This link of a welding robot's wrist swings about axis y and carries a tool flange turning about x; the axes cross at the origin. A reducer drives it through a 44 mm pilot at y = 38, with six M5 threads on a 24 mm circle. Opposite, a 35 mm trunnion seats at y = −62 with four M4 on a 47 mm circle; a 35 × 4 mm sealing cap, pressed into the same bore from y = −31.5 to −27.5, shuts it toward the hose. A 28 mm gear cartridge along x, at y = −46, seats at x = 51 with M3 screws at z = ±19. It drives a 78 mm gear reaching back to x = 58 (its screw heads to x = 55), whose hub takes a 60 × 4 seal from x = 50. The 128 mm square output housing meets it at x = 70: M5 at (±50, ±50), 4 mm pins at (y, z) = ±(56, 36), and a 116 mm ring whose screw heads reach back to x = 63.7. A 4 mm gauge pin enters at x = −37.5 beside the reducer. Prongs stand at y = ±66, the reducer's with a round boss about axis y, up to 96 mm across, that reaches in to y = 44, and the torch hose needs a 50 mm way between. Peak torque about y is 56 N m; gears run in grease; 1,500 a year.

Two ears on a square front block leave the middle open: the ears stand about 52 mm apart at their roots, so the 50 mm way for the hose stays free. The block is 128 mm wide and clears each prong by at least 2 mm.

The reducer's ear is only 13 mm thick, since it just takes the pilot and six bolts. At 56 N m each bolt carries 56 / (6 × 0.012) = 780 N. The other ear is 36 mm thick, because the bores for trunnion and cartridge cross inside it and form the bevel gears' grease room. M6 plugs above and below serve each of the two rooms.

The form has no closed hollows, so aluminium A356 is cast in a permanent die without sand cores, front face down and ears up. The rooms for gear, ring and seal are stepped seats, milled from the front in the same direction as cartridge bore and pin holes. That helps hold the pins true to the cartridge, which fixes the gears' centres.

The model, in FreeCAD:

```python
"""Wrist body."""

import math
import FreeCAD as App
import Part
from FreeCAD import Vector

WRIST_GAUGE = 4
BEND_DATUM = (-37.5, 0)
DRAFT = 1.5
LEAD_IN = 0.5
PITCH = {3: 0.5, 4: 0.7, 5: 0.8, 6: 1, 8: 1.25, 10: 1.5, 12: 1.75, 16: 2}
CLEARANCE = {3: 3.4, 4: 4.5, 5: 5.5, 6: 6.6, 8: 9, 10: 11, 12: 13.5, 16: 18}
WRIST_SQUARE = 128
WRIST_BLOCK = (50, 70)
WRIST_CORNERS = [(u * 50, v * 50) for u in (-1, 1) for v in (-1, 1)]
HOUSING_DOWELS = [(side * 56, side * 36) for side in (-1, 1)]  # reamed with the cartridge's seat, they fix the spur gears' centres
HOUSING_DOWEL, HOUSING_DOWEL_DEEP = (4, 12), 7  # a round pin beside the pinion, and a diamond pin opposite
EAR_INNER, NEAR_EAR, FAR_EAR = 26, 40, -62
BEND_UNIT = dict(output=44, face=38, circle=24)
TRUNNION_CIRCLE = 47
MODULE, PINION_TEETH, GEAR_TEETH = 1, 16, 76
SIDE_SHAFT = (-MODULE * (PINION_TEETH + GEAR_TEETH) / 2, 0)
GEAR_FLOOR = 54
HUB_SEAL, HUB_SEAL_BACK = (53, 60, 4), 48  # on the flange gear's hub
CARTRIDGE_SEAT, CARTRIDGE_EAR = 28, 19  # the driven mitre gear passes the seat with 0.6 all round
CARTRIDGE_SCREWS = [(SIDE_SHAFT[0], side * CARTRIDGE_EAR) for side in (-1, 1)]
OUTPUT_CLAMP = (90, 116, 3)
OUTPUT_CLAMP_ROOM = 63
GEAR_PLUGS = {"+Z": (58, -38), "-Z": (58, 20)}  # grease goes in at one and out at the other
FLANGE_BORE = 50
WAYS = {"+X": Vector(1, 0, 0), "-X": Vector(-1, 0, 0), "+Y": Vector(0, 1, 0),
        "-Y": Vector(0, -1, 0), "+Z": Vector(0, 0, 1), "-Z": Vector(0, 0, -1)}


def on(way, level, at=(0, 0)):
    """The point at (u, v) on a face that looks along the way."""
    u, v = at
    if way[1] == "X":
        return Vector(level, u, v)
    if way[1] == "Y":
        return Vector(u, level, v)
    return Vector(u, v, level)


def polar(radius, angle, at=(0, 0)):
    return at[0] + radius * math.cos(math.radians(angle)), at[1] + radius * math.sin(math.radians(angle))


def ring(d, count, start=0, at=(0, 0)):
    return [polar(d / 2, start + k * 360 / count, at) for k in range(count)]


def disc(d, at=(0, 0)):
    return [(*at, d / 2)]


def oblong(u0, u1, v0, v1, r):
    return [(u0 + r, v0 + r, r), (u1 - r, v0 + r, r), (u1 - r, v1 - r, r), (u0 + r, v1 - r, r)]


def lozenge(hub, ear, spread, r, at=(0, 0)):
    """A hub with a blunt ear above and below it."""
    return [(at[0] + side * u, at[1] + side * v, radius) for side in (1, -1) for u, v, radius in ((0, 0, hub), (spread, ear, r), (-spread, ear, r))]


def outline(way, level, circles):
    """The wire around a chain of circles."""
    pairs = list(zip(circles, circles[1:] + circles[:1]))
    normals = [math.degrees(math.atan2(b[1] - a[1], b[0] - a[0]) - math.acos((a[2] - b[2]) / math.dist(a[:2], b[:2]))) for a, b in pairs]
    edges = []
    for (a, b), before, after in zip(pairs, normals[-1:] + normals, normals):
        turn = (after - before) % 360
        arc = [on(way, level, polar(a[2], before + turn * part, a)) for part in (0, 0.5, 1)]
        edges.append(Part.Arc(*arc).toShape())
        edges.append(Part.LineSegment(arc[2], on(way, level, polar(b[2], after, b))).toShape())
    return Part.Wire(edges)


def prism(way, level, circles, high, draft=0):
    """An outline extruded from a level, with draft."""
    shrink = high * math.tan(math.radians(draft))
    if len(circles) == 1:
        u, v, r = circles[0]
        if draft:
            return Part.makeCone(r, r - shrink, high, on(way, level, (u, v)), WAYS[way])
        return Part.makeCylinder(r, high, on(way, level, (u, v)), WAYS[way])
    foot = outline(way, level, circles)
    if not draft:
        return Part.Face(foot).extrude(WAYS[way] * high)
    top = outline(way, level, [(u, v, r - shrink) for u, v, r in circles])
    top.translate(WAYS[way] * high)
    return Part.makeLoft([foot, top], True, True)


def seat(way, level, circles, high, fit=False):
    """A milled floor and the room above it. A seat that fits has a lead-in."""
    if not fit:
        return prism(way, level, circles, high)
    u, v, r = circles[0]
    foot = on(way, level, (u, v))
    bore = Part.makeCylinder(r, high - LEAD_IN, foot, WAYS[way])
    lead_in = Part.makeCone(r, r + LEAD_IN, LEAD_IN, foot + WAYS[way] * (high - LEAD_IN), WAYS[way])
    return bore.fuse(lead_in)


def holes(way, level, points, d, deep, kind="drill"):
    """Holes down from a level; kinds: drill, tap, ream, spot. A tapped hole is drilled three pitches deeper."""
    inward = WAYS[way] * -1
    solids = []
    for point in points:
        if kind == "tap":
            solids.append(Part.makeCylinder((d - PITCH[d]) / 2, deep + 3 * PITCH[d], on(way, level, point), inward))
        solids.append(Part.makeCylinder(d / 2, deep, on(way, level, point), inward))
    return solids


WRIST_OUTLINE = oblong(-WRIST_SQUARE / 2, WRIST_SQUARE / 2, -WRIST_SQUARE / 2, WRIST_SQUARE / 2, 16)
BEND_OUTPUT_BOLTS = ring(BEND_UNIT["circle"], 6)
TRUNNION_SCREWS = ring(TRUNNION_CIRCLE, 4, 45)
EAR_RADIUS = 45
MITRE_PLUG = (0, SIDE_SHAFT[0])
GREASE_WAYS = []
for way, side, reach in (("+Z", 1, 50), ("-Z", -1, 30)):
    for level, at, deep in ((WRIST_SQUARE / 2, GEAR_PLUGS[way], reach), (EAR_RADIUS + 0.5, MITRE_PLUG, 29.5)):
        for d, depth in ((5, deep), (6, 10)):  # an M6 thread at the mouth of each drilling
            GREASE_WAYS += holes(way, side * level, [at], d, depth)
WRIST_BODY_CUTS = [
    seat("+X", WRIST_BLOCK[1], oblong(-90, 90, -90, 90, 26), 3),
    seat("+X", OUTPUT_CLAMP_ROOM, disc(OUTPUT_CLAMP[1] + 1), WRIST_BLOCK[1] - OUTPUT_CLAMP_ROOM),
    seat("+X", GEAR_FLOOR, disc(87), OUTPUT_CLAMP_ROOM - GEAR_FLOOR),
    seat("+X", HUB_SEAL_BACK - 1, disc(HUB_SEAL[0] + 2), GEAR_FLOOR - HUB_SEAL_BACK + 1),
    seat("+X", GEAR_FLOOR - HUB_SEAL[2], disc(HUB_SEAL[1]), HUB_SEAL[2], True),
    seat("+X", GEAR_FLOOR - 3, lozenge(14.6, CARTRIDGE_EAR - 0.5, 3.5, 5.5, SIDE_SHAFT), WRIST_BLOCK[1] - GEAR_FLOOR + 3),
    seat("+X", 0, disc(CARTRIDGE_SEAT, SIDE_SHAFT), GEAR_FLOOR - 3, True),
    *holes("+X", GEAR_FLOOR - 3, CARTRIDGE_SCREWS, 3, 7, "tap"),
    *holes("+X", WRIST_BLOCK[1], WRIST_CORNERS, 5, 12.5, "tap"),
    *holes("+X", WRIST_BLOCK[1], HOUSING_DOWELS, HOUSING_DOWEL[0], HOUSING_DOWEL_DEEP, "ream"),
    seat("+Y", NEAR_EAR, disc(98), 6),
    seat("+Y", BEND_UNIT["face"], disc(BEND_UNIT["output"]), NEAR_EAR - BEND_UNIT["face"], True),
    *holes("+Y", BEND_UNIT["face"], BEND_OUTPUT_BOLTS, CLEARANCE[5], 7),
    seat("-Y", FAR_EAR - 1.5, oblong(-75, 100, -80, 80, 26), 4),
    seat("-Y", FAR_EAR, disc(62), 1.5),
    seat("-Y", -EAR_INNER + 1, disc(35), -FAR_EAR - EAR_INNER + 1, True),
    *holes("-Y", FAR_EAR, TRUNNION_SCREWS, 4, 8, "tap"),
    *holes("-Y", EAR_INNER, BEND_OUTPUT_BOLTS, 9.5, 6, "spot"),
    *holes("+Y", NEAR_EAR, [BEND_DATUM], WRIST_GAUGE, NEAR_EAR - EAR_INNER, "ream"),
]


def wrist_body_skin():
    front = WRIST_BLOCK[1] + 2
    side_view = prism("+Y", -70, [(0, 0, EAR_RADIUS), (80, -46, 4), (80, 46, 4)], 140)
    ears = [prism("-X", front, oblong(y0, y1, -70, 70, 4), 120, 1.1).common(side_view)
            for y0, y1 in ((EAR_INNER - 0.5, NEAR_EAR + 4), (FAR_EAR - 4.5, -EAR_INNER + 0.5))]
    block = prism("-X", front, WRIST_OUTLINE, front - WRIST_BLOCK[0], DRAFT)
    block = block.makeFillet(3, [e for e in block.Edges if abs(e.CenterOfMass.x - WRIST_BLOCK[0]) < 0.01])
    hub = prism("-X", GEAR_FLOOR, disc(HUB_SEAL[1] + 10), GEAR_FLOOR - HUB_SEAL_BACK, 15)
    skin = block
    for solid in (*ears, hub):
        skin = skin.fuse(solid)
    skin = skin.removeSplitter()
    return skin.cut(prism("+X", HUB_SEAL_BACK, disc(FLANGE_BORE + 1.4), 24, 2))


wrist = wrist_body_skin()
for cutter in WRIST_BODY_CUTS + GREASE_WAYS:
    wrist = wrist.cut(cutter)

result = wrist.removeSplitter()
Part.show(result)
```
